This is the outer ply of an air cushion on the left front of a knee sleeve's thigh, 20,000 a year. Its middle line lies 41 degrees round from the front; heights are from the sleeve's lower edge. The sleeve's outside radius grows from 54.7 mm at 223 to 59 mm at 301. The ply may fill the space between a cloth seam at 218 and a cuff at 301, and must stay 22 mm round from the front, where a stiff mount ends. A flat inner ply, 0.35 mm thick and 0.2 mm off the sleeve, takes its outline from this one and closes the cushion. An air elbow with a 10 mm body and a 16 mm flange beneath comes through at height 254, 2.5 mm frontward of the middle line, its seat 5.7 mm off the sleeve. Air reaches 20 kPa, at worst 30.

The ply must hold air, weld and bend with the thigh, so it is TPU film on a fine knit, 0.35 mm thick, set warm on a form and trimmed. Forming the swell in means the cushion fills without first having to stretch flat film.

I use nearly the whole height, 223 to 301 mm, and about 45 mm of width. The frontward edge runs almost straight up beside the mount. The outer edge cuts in below, leaving a low corner toward the front. All corners are rounded, from 11 to 30 mm, because a sharp one would collect the peel load.

A flat 3 mm border all round is for the weld. Inside it the surface rises steeply, then levels into a flat seat 16.4 mm across, so the elbow's 16 mm flange lies against it without wrinkles. The 10 mm hole fits the elbow's body and leaves a 3 mm wide ring of flange to weld.

CAD program (build123d, mm):

```python
"""Left thigh cover.

z runs up from the sleeve's lower edge, and the sleeve's front is at -Y. The cover is drawn with its middle line
at the front; on the sleeve it sits turned 41 degrees about the z axis, toward -X.
u is measured round the sleeve from the middle line, and is negative frontward.
"""

import math
from bisect import bisect
from functools import cache
from build123d import *

LENGTH = 316
CUFF_Z = 301
BAND_TOP = 57
LEG = [(0, 44), (BAND_TOP, 44), (90, 47), (150, 50.5), (200, 53), (260, 57.5), (CUFF_Z, 59), (LENGTH, 59)]  # z, outer radius
PLY, FILM = 0.35, 0.35  # cover and membrane: airtight, weldable cloth, a TPU film on a fine knit
WELD_W = 3
THIGH_EDGE = [(-17, 223, 12), (6, 223, 14), (26, 258, 30), (24, CUFF_Z, 12), (-20, CUFF_Z, 11)]
THIGH_PORT = (-2.5, 254)
THIGH_RISE = 5.5
PILLOW = [(k / 12, 1 - (1 - k / 12) ** 2.4) for k in range(13)]  # share of the way in, share of the rise
RING_POINTS = 56
BOND_T = 0.2
FLANGE_D = 16
SEAT_D = FLANGE_D + 0.4
ELBOW_D = 10


def radius(z):
    """The sleeve's outer radius: a smooth curve through LEG that never overshoots."""
    z = min(max(z, 0), LENGTH - 1e-9)
    rates = [(b[1] - a[1]) / (b[0] - a[0]) for a, b in zip(LEG, LEG[1:])]
    slopes = [0, *(2 * p * q / (p + q) if p * q > 0 else 0 for p, q in zip(rates, rates[1:])), 0]
    k = bisect([row[0] for row in LEG], z) - 1
    (z0, r0), (z1, r1) = LEG[k], LEG[k + 1]
    t, h = (z - z0) / (z1 - z0), z1 - z0
    return (1 + 2 * t) * (1 - t) ** 2 * r0 + t * (1 - t) ** 2 * h * slopes[k] + t * t * (3 - 2 * t) * r1 + t * t * (t - 1) * h * slopes[k + 1]


def spot(u, z, h=0):
    """The point h above the sleeve at (u, z)."""
    turn, r = u / radius(z), radius(z) + h
    return Vector(r * math.sin(turn), -r * math.cos(turn), z)


def facing(u, z, h=0, aim=0):
    """A plane on the sleeve: z points out, x up the leg, turned by aim toward +u."""
    across = (spot(u + 0.1, z, h) - spot(u - 0.1, z, h)).normalized()
    out = Vector(across.Y, -across.X, radius(z - 0.5) - radius(z + 0.5)).normalized()
    return Plane(spot(u, z, h), out.cross(across) * math.cos(math.radians(aim)) + across * math.sin(math.radians(aim)), out)


def eased(share):
    """From 0 to 1, level at both ends."""
    return share ** 2 * (3 - 2 * share)


@cache
def rim_points(corners):
    with BuildSketch() as flat:
        Polygon(*[c[:2] for c in corners], align=None)
        for u, z, r in corners:
            fillet(flat.vertices().sort_by_distance((u, z, 0))[0], r)
    points = [flat.face().outer_wire() @ (k / RING_POINTS) for k in range(RING_POINTS)]
    return points if sum(a.cross(b).Z for a, b in zip(points, points[1:] + points[:1])) > 0 else points[::-1]


def outline(corners, inset=0):
    """Even points (u, z) round an outline with rounded corners, inset from its edge."""
    points = rim_points(tuple(corners))
    ways = [(points[(k + 1) % RING_POINTS] - points[k - 1]).normalized() for k in range(RING_POINTS)]
    return [p + Vector(-w.Y, w.X) * inset for p, w in zip(points, ways)]


def disc(edge, centre, r):
    """A circle of points about centre, each in line with one of edge."""
    return [Vector(centre) + (p - Vector(centre)).normalized() * r for p in edge]


def contour(points, h):
    """Points (u, z) laid h above the sleeve."""
    return [spot(p.X, p.Y, h) for p in points]


def flat_contour(points, centre, h, drop=0):
    """The same, on the plane that touches the sleeve h above centre."""
    plane = facing(*centre, h)
    return [plane.from_local_coords((p.Y - centre[1], centre[0] - p.X, -drop)) for p in points]


def pillow(edge, middle, h0, h1):
    """Contours of a face that swells from h0 at edge to h1 at middle, equally steep all round its foot."""
    gaps = [b - a for a, b in zip(edge, middle)]
    least = min(g.length for g in gaps)
    return [contour([a + g.normalized() * share * (least + share * (g.length - least)) for a, g in zip(edge, gaps)], h0 + (h1 - h0) * rise) for share, rise in PILLOW]


def skinned(bands, caps=()):
    """The solid whose faces are lofted through each band of contours; caps are flat contours to close."""
    loop = lambda points: Wire([Edge.make_spline(points, periodic=True, parameters=list(range(len(points) + 1)))])
    faces = [face for band in bands for face in Shell.make_loft([loop(c) for c in band]).faces()]
    return Solid(Shell(faces + [Face(loop(c)) for c in caps])).fix()


def ply(outer, inner):
    """A thin piece between two faces, each a list of bands from its edge to its flat middle."""
    return skinned([[outer[0][0], inner[0][0]], *outer, *inner], [outer[-1][-1], inner[-1][-1]])


def cover_face(corners, port, base, rise, depth):
    """A one-port cover, depth under its outside: the weld border, then the pillow, which flattens into the port's seat."""
    edge, h0, h1 = outline(corners, WELD_W + depth / 2), base + FILM + PLY - depth, base + rise
    seat = disc(edge, port, SEAT_D / 2)
    round_top = pillow(edge, seat, h0, h1 - depth)
    lifts = [flat - p for flat, p in zip(flat_contour(seat, port, h1, depth), round_top[-1])]
    top = [[p + lift * eased(share) for p, lift in zip(row, lifts)] for row, (share, _) in zip(round_top, PILLOW)]
    return [[contour(outline(corners), h0), top[0]], top]


THIGH = (THIGH_EDGE, THIGH_PORT, BOND_T, THIGH_RISE)


def cover_faces(cushion):
    return cover_face(*cushion, 0), cover_face(*cushion, PLY)


def port_seat(cushion, aim=0):
    _, port, base, rise = cushion
    return facing(*port, base + rise, aim)


def cover(cushion):
    with BuildPart() as piece:
        add(ply(*cover_faces(cushion)))
        with Locations(port_seat(cushion)):
            Cylinder(ELBOW_D / 2, 3 * PLY, mode=Mode.SUBTRACT)
    return piece.part


part = cover(THIGH)

with BuildPart() as other:
    add(mirror(part, Plane.YZ, mode=Mode.PRIVATE))

result = other.part
```
